Both fingers of a robot's gripper must close together from one servo. The servo swings one toothed link; yours meshes with it and swings the other finger.

Datum: your fixed pivot. The finger's pivot is 41 mm away. At both pivots you turn on a steel journal, 4.52 mm across and 3.4 long, between two shoulders. The mating gear's centre is 20 mm from yours. It has module 1.25, a 20 degree pressure angle, and teeth spaced as for 16 in a full circle.

With the jaws open, the line to that gear stands 154 degrees from your link, and the mate has a tooth gap on it. Closing turns you 70 degrees, until the line is 84 degrees from the link. You carry up to 1 N m. Make 300 a year.

Link and gear are one piece, so no joint between them can slip. Equal gears at 20 mm centres have 16 teeth of module 1.25. The swing of 70 degrees passes only 3.1 tooth pitches, so seven gaps are enough and the rest of the disc stays whole. With the jaws open, a tooth stands on the line of centres, to enter the mate's gap.

At 1 N m the teeth carry 1 / 0.010 = 100 N. On a 3.04 mm face that is 100 / (3.04 × 1.25 × 0.3) = 88 N/mm² at the root, so I choose 7075-T6. Full round roots soften the notch.

The arm is 8 mm wide and bends with at most 31 N/mm². Both bores are 4.6 mm, and the journals leave 0.36 mm of end play.

Outline, teeth and bores are milled in one set-up, which keeps the teeth true to the pivot.

The model, in CadQuery:

```python
"""Driven link."""

from math import acos, cos, degrees, pi, radians, sin, tan
import cadquery as cq


def polar(radius, angle, centre=(0, 0)):
    return centre[0] + radius * cos(radians(angle)), centre[1] + radius * sin(radians(angle))


SECTOR_T = 3.04
GEAR_MODULE, GEAR_TEETH, GEAR_GAPS, GEAR_BACKLASH = 1.25, 16, 7, 0.08
LINK_L = 41
LINK_OPEN = 64
LINK_W = 7
DRIVEN_GAPS = [(k - 1.5) * 360 / GEAR_TEETH - 90 - LINK_OPEN for k in range(GEAR_GAPS)]
LINK_BORE = 4.6


def tooth_gap():
    """One gap between involute teeth, about +x, with a full round root."""
    pitch = GEAR_MODULE * GEAR_TEETH / 2
    base, tip = pitch * cos(radians(20)), pitch + GEAR_MODULE

    def flank(radius, side):
        roll = acos(base / radius)
        half = pi / (2 * GEAR_TEETH) + GEAR_BACKLASH / (2 * pitch) + tan(roll) - roll - (tan(radians(20)) - radians(20))
        return polar(radius, side * degrees(half))

    return (
        cq.Workplane("XY")
        .moveTo(*flank(base, -1))
        .threePointArc(flank(pitch + 0.2, -1), flank(tip + 0.1, -1))
        .lineTo(tip + 2, -2.3)
        .lineTo(tip + 2, 2.3)
        .lineTo(*flank(tip + 0.1, 1))
        .threePointArc(flank(pitch + 0.2, 1), flank(base, 1))
        .threePointArc((pitch - 1.25 * GEAR_MODULE, 0), flank(base, -1))
        .close()
        .extrude(SECTOR_T)
    )


def toothed_link_blank():
    arm = cq.Workplane("XY").center(LINK_L / 2, 0).slot2D(LINK_L + LINK_W + 1, LINK_W + 1).extrude(SECTOR_T)
    return (
        cq.Workplane("XY")
        .circle(GEAR_MODULE * (GEAR_TEETH / 2 + 1))
        .extrude(SECTOR_T)
        .union(arm)
        .edges("|Z")
        .edges("<X")
        .fillet(3.5)
    )


link = toothed_link_blank()
gap = tooth_gap()
for angle in DRIVEN_GAPS:
    link = link.cut(gap.rotate((0, 0, 0), (0, 0, 1), angle))

result = (
    link.faces(">Z")
    .workplane(origin=(0, 0, 0))
    .pushPoints([(LINK_L, 0), (0, 0)])
    .hole(LINK_BORE)
)
```
